- Closes a 200 mm opening between a vacuum chamber above and a turbomolecular pump below.
- Datum: the flat seat, z = 0, upward positive. The seat reaches from 200 mm bore to the valve body's wall at 232 mm.
- Travel: 170 mm straight up, 50,000 times.
- Stem: round foot of 118 mm with its underside at z -16, a level set by the bellows above it. It has a centre pilot of 29.9 x 4 mm and four 6.6 mm holes on a 105 mm circle, for M6 x 14 screws that are drilled through as vents.
- Below the seat the 200 mm bore is free for at least 60 mm.
- Load: 1 bar from either side, about 3.5 kN; the stem holds the disc down.
- It may open against some air, and its seal must stay in place.
- No trapped air pockets. 120 a year.

The stem's foot lies below the seat, so the disc is dished. Its middle sinks 33 mm into the bore, with a 130 mm flat for the foot and 30° flanks. At the seat the dish is 168 mm wide, 16 mm clear of the bore.

It is turned from 304, bare and bright for the vacuum. Strength isn't critical: even a flat plate as thin as the 8.5 mm flanks would stay under about 30 MPa with 1 bar on either side.

The 224 mm rim leaves 4 mm to the wall. Its underside holds a 204 x 5.3 mm O-ring in a dovetail groove, which keeps the ring in when the disc lifts against air. The rim thins to 9 mm at its edge and leaves at least 5 mm above the groove.

A 10 mm hole in the groove lets the cutter in and vents it. A shallow slot vents the stem's pilot pocket out past the foot. The four M6 threads are blind and vent through their drilled screws; plain screws would trap air there.

The model, in build123d:

```python
"""Main disc. Its middle is dished, which gives the folds of the bellows their room at full lift."""

import math
from collections import namedtuple
from build123d import *

Screw = namedtuple("Screw", "size length")
Dovetail = namedtuple("Dovetail", "d width depth entry")


def polar(radius, angle):
    return radius * math.cos(math.radians(angle)), radius * math.sin(math.radians(angle))


def circle(diameter, count, start=0):
    return [polar(diameter / 2, start + 360 * k / count) for k in range(count)]


def tan(angle):
    return math.tan(math.radians(angle))


PITCH = {3: 0.5, 4: 0.7, 5: 0.8, 6: 1, 8: 1.25, 10: 1.5, 12: 1.75, 16: 2}
DOVETAIL_ANGLE = 60
CENTRE = [(0, 0)]
DISC_D = 224
DISC_T = 14
DISC_RIM_T = 9
DISC_GROOVE = Dovetail(210.4, 9.5, 4.1, 10)
DISH_D, DISH_DROP, DISH_FLOOR_T, DISH_ANGLE = 130, 33, 17, 30
DISH_FLOOR = DISH_FLOOR_T - DISH_DROP
STEM_FOOT_D = 118
STEM_D = 30
STEM_PILOT = 4
STEM_HOLES, STEM_SCREW = circle(105, 4, 45), Screw(6, 14)
PILOT_GAP = 0.5
PILOT_VENT = (3.5, 1)


def turn(profile, mode=Mode.ADD, on=Plane.XY):
    """Revolves (radius, height) or (radius, height, corner radius) points about the plane's normal."""
    revolve(outline(profile, Plane(on.origin, on.x_dir, -on.y_dir)), Axis(on.origin, on.z_dir), mode=mode)


def outline(points, on=Plane.XY):
    with BuildSketch(on) as sketch:
        with BuildLine():
            Polyline(*[point[:2] for point in points], close=True)
        make_face()
        for x, y, radius in (point for point in points if len(point) == 3):
            fillet(sketch.vertices().sort_by_distance((x, y, 0))[0], radius)
    return sketch.sketch


def disc(d, z0, z1, at=CENTRE, on=Plane.XY, bore=0, mode=Mode.ADD):
    with BuildSketch(on.offset(z0)) as sketch:
        with Locations(*at):
            Circle(d / 2)
            if bore:
                Circle(bore / 2, mode=Mode.SUBTRACT)
    extrude(sketch.sketch, z1 - z0, dir=on.z_dir, mode=mode)


def drill(d, z0, z1, at=CENTRE, on=Plane.XY, bore=0):
    disc(d, z0, z1, at, on, bore, Mode.SUBTRACT)


def tap(size, face, depth, at=CENTRE, on=Plane.XY, pitch=None):
    """A blind thread from the face, with its core hole two and a half pitches deeper."""
    pitch = pitch or PITCH[size]
    drill(size, face, face + depth, at, on)
    drill(round(size - pitch, 1), face, face + depth + math.copysign(2.5 * pitch, depth), at, on)


def dovetail_mouth(groove):
    return groove.width - 2 * groove.depth / tan(DOVETAIL_ANGLE)


def dovetail_groove(groove):
    """It keeps a seat's O-ring in the underside of a disc when the valve opens against air."""
    mean, mouth, floor = groove.d / 2, dovetail_mouth(groove) / 2, groove.width / 2
    turn([(mean - mouth, 0), (mean + mouth, 0), (mean + floor, groove.depth), (mean - floor, groove.depth)], Mode.SUBTRACT)
    drill(groove.entry, 0, groove.depth, [(0, mean)])  # the cutter's way in, which also vents the groove


def pilot_vent():
    """It vents the pocket of the stem's pilot, out past the stem's foot."""
    with BuildSketch() as sketch:
        with Locations((STEM_FOOT_D / 4, 0)):
            SlotCenterToCenter(STEM_FOOT_D / 2, PILOT_VENT[0])
    return sketch.sketch


r, slope = DISH_D / 2, tan(DISH_ANGLE)
with BuildPart() as piece:
    turn([(0, -DISH_DROP), (r, -DISH_DROP), (r + DISH_DROP * slope, 0), (DISC_D / 2, 0), (DISC_D / 2, DISC_RIM_T),
          (r + (DISC_T - DISH_FLOOR) * slope, DISC_T), (r, DISH_FLOOR), (0, DISH_FLOOR)])
    dovetail_groove(DISC_GROOVE)
    drill(STEM_D, DISH_FLOOR - STEM_PILOT - PILOT_GAP, DISH_FLOOR)
    extrude(Pos(0, 0, DISH_FLOOR) * pilot_vent(), -PILOT_VENT[1], mode=Mode.SUBTRACT)
    tap(STEM_SCREW.size, DISH_FLOOR, -10, STEM_HOLES)

result = piece.part
```
